A camshaft in an oil-filled gearbox runs in two taper roller bearings, one at each end. We need the cap that holds a bearing's outer ring and closes the housing; both ends take the same piece, so 600 a year.

Measure depth from the cap's outer face. The ring is 62 mm in diameter and lies from 18.75 to 32.75 mm deep. A screwed plug, M72 × 1.5 over the first 8 mm, pushes on the ring to set the bearing. The housing has a counterbore of 120.6 mm, 12 deep, then an 84 mm bore with a lead-in for a seal, and four M6 holes on a 98 mm circle. That bore's centre is 1 mm off the shaft's nominal axis, toward one of the four holes.

With the screws loosened, the cap must let us shift the shaft at least 0.2 mm each way, square to that offset. The bearing loads it with up to 2 kN sideways.

The shift comes from making the cap eccentric. Its flange and spigot share the housing's centre, while thread and bearing bore lie 1 mm away. Turning the cap 15° moves the shaft 1 × sin 15° = 0.26 mm.

So the four M6 screws pass through curved slots that allow 15° each way. The slots are 6.6 mm wide, widened to 11.5 mm for the first 6.5 mm so that the heads sink in.

I turn it from C45 bar, with bearing bore and thread in one chucking so that the plug pushes squarely. The flange is 120 × 12 mm. The spigot is 83.92 mm, a sliding fit that still turns by hand, and reaches 33 mm to cover the whole outer ring. A groove in it takes a 3 mm O-ring. A relief of 72.6 mm ends the thread.

Two M6 holes between the slots push the cap out against the O-ring's grip.

The part in build123d (millimetres):

```python
"""Bearing cap."""

import math
from build123d import *

CAM_BEARING = (30, 62, 17.25, 16, 14, 7.5, 16)
SLIP = 0.08
ECCENTRIC = 1  # turning both caps 15 degrees moves the camshaft 0.26 either way
CAP_D, CAP_T, CAP_SPIGOT, CAP_L, CAP_THREAD, CAP_SCREW_R, CAP_SCREWS = 120, 12, 84, 33, 72, 49, range(0, 360, 90)


def seal_groove(d, z):
    """Steps of the groove for a 3 mm O-ring that begins at z on a spigot of d."""
    return (d, z), (d - 4.8, z + 4)


CAP = ([0, (CAP_D, CAP_T), *seal_groove(CAP_SPIGOT - SLIP, 17), (CAP_SPIGOT - SLIP, CAP_L)], [0, (CAP_THREAD, 8), (CAP_THREAD + 0.6, 11), (CAM_BEARING[1], CAP_L)])


def contour(steps, way=1):
    """(radius, z) along a stepped outside (way 1) or bore (way -1), its sharp corners chamfered."""
    points, z, steps = [], steps[0], steps[1:]
    for k, (d, end, *edge) in enumerate(steps):
        drops = [way * (d - steps[n][0]) / 2 if 0 <= n < len(steps) else 9 for n in (k - 1, k + 1)]
        first, last = [min(edge[0] if edge else 0.5, drop) if drop > 0.45 else 0 for drop in drops]
        points += [(d / 2 - way * first, z), (d / 2, z + first), (d / 2, end - last), (d / 2 - way * last, end)]
        z = end
    return [p for k, p in enumerate(points) if k == 0 or math.dist(p, points[k - 1]) > 1e-6]


def revolved(points):
    with BuildPart() as body:
        with BuildSketch(Plane.XZ):
            Polygon(*points, align=None)
        revolve(axis=Axis.Z)
    return body.part


def solid_of(points):
    return revolved([(0, points[0][1]), *points, (0, points[-1][1])])


def turned(outside, bore=None):
    return solid_of(contour(outside)) - solid_of(contour(bore, -1)) if bore else solid_of(contour(outside))


def drill(d, deep):
    """A hole from z = 0 downward at each current location."""
    Cylinder(d / 2, deep, align=(Align.CENTER, Align.CENTER, Align.MAX), mode=Mode.SUBTRACT)


def circle_of(r, angles, z, centre=(0, 0)):
    """Places on a bolt circle for screws that go in toward +z; the angles run anticlockwise as seen on their heads."""
    return [Pos(*centre) * Rot(0, 0, -a) * Pos(r, 0, z) * Rot(180, 0, 0) for a in angles]


def arc_slots(r, screws, ends, width):
    with BuildSketch() as slots:
        for a in screws:
            SlotArc(Edge.make_circle(r, Plane.XY.shift_origin((0, ECCENTRIC, 0)), a + ends[0], a + ends[1]), width)
    return slots.sketch


CAP_SLOTS = (CAP_SCREW_R, CAP_SCREWS, (-15, 15))
CAP_JACKS = circle_of(CAP_SCREW_R, (45, 225), 0, (0, ECCENTRIC))

with BuildPart() as cap:
    with Locations((0, ECCENTRIC)):
        add(turned(CAP[0]))
    add(solid_of(contour(CAP[1], -1)), mode=Mode.SUBTRACT)
    extrude(arc_slots(*CAP_SLOTS, 11.5), 6.5, mode=Mode.SUBTRACT)
    extrude(arc_slots(*CAP_SLOTS, 6.6), CAP_T, mode=Mode.SUBTRACT)
    with Locations(*CAP_JACKS):
        drill(6, CAP_T)

result = cap.part
```
